Please design the side guard that closes the open loop of a crawler's rubber track, so that stones and rope do not get among the wheels from the side.

Zero is the front idler's axle. The rear sprocket's axle is 540 mm behind it at the same height. The track's inner face runs at a radius of 107 mm round both. Two stays carry the guard, 182 and 400 mm behind zero; each has two M8 threads, 9 and 30 mm below the axle line. The stays' outer faces lie 30 mm outside the track's edge, and nothing on the wheels reaches that plane.

Expect 1 kN pressed inward and spread over the face when the robot rubs along a tank wall. It lives under water, and it comes off whenever the track is serviced. We need 80 a year, for left and right sides.

The guard should fill the loop's side view and cover no more than the track's inner edge. The outline follows that edge: it is 754 long and 214 high, with both ends rounded by 107 about the axles, so that it also slides along a wall and does not catch.

A smaller plate of 710 by 190 with cut corners would leave 29 mm open at the front, 19 at the top and up to 43 at the front's cut corner, enough for rope and stones.

The longest overhang is 289 mm, ahead of the front stay. It takes 289 / 754 of the load, 383 N at a mean lever of 145, or 55 N m. Across the two screw holes, 5 mm plate gives 817 mm³ and about 68 MPa if the whole height shares the load.

Flat S355, laser cut and painted, is enough. Four plain 9 mm holes take the M8 screws with some play for welded stays. Cap screws on washers would stand 9.6 mm out of the face and catch on a wall, so the plate is held by M8 x 16 button head screws without washers, domed and 4.4 mm high. With no bends or countersinks, the same plate fits either side when turned over.

The model, in OpenSCAD, is the plate without its screws:

```openscad
// Track guard, drawn in side view: x runs rearward (Y in the names below) and y up (Z in the names).
// The front idler's axle is at (-150, 147).

$fn = 360;

CLEAR_8 = 9;  // ISO 273

GUARD_T = 5;
GUARD_SCREW_ZS = [117, 138];
// the track's inner edge, round both axles
GUARD_YS = [-257, 497];
GUARD_ZS = [40, 254];
GUARD_R = (GUARD_ZS[1] - GUARD_ZS[0]) / 2;
STAY_YS = [32, 250];

module outline() {
    hull()
        for (y = [GUARD_YS[0] + GUARD_R, GUARD_YS[1] - GUARD_R])
            translate([y, GUARD_ZS[0] + GUARD_R])
                circle(r = GUARD_R);
}

module round_holes(d) {
    for (y = STAY_YS, z = GUARD_SCREW_ZS)
        translate([y, z])
            circle(d = d);
}

linear_extrude(height = GUARD_T)
    difference() {
        outline();
        round_holes(CLEAR_8);
    }
```
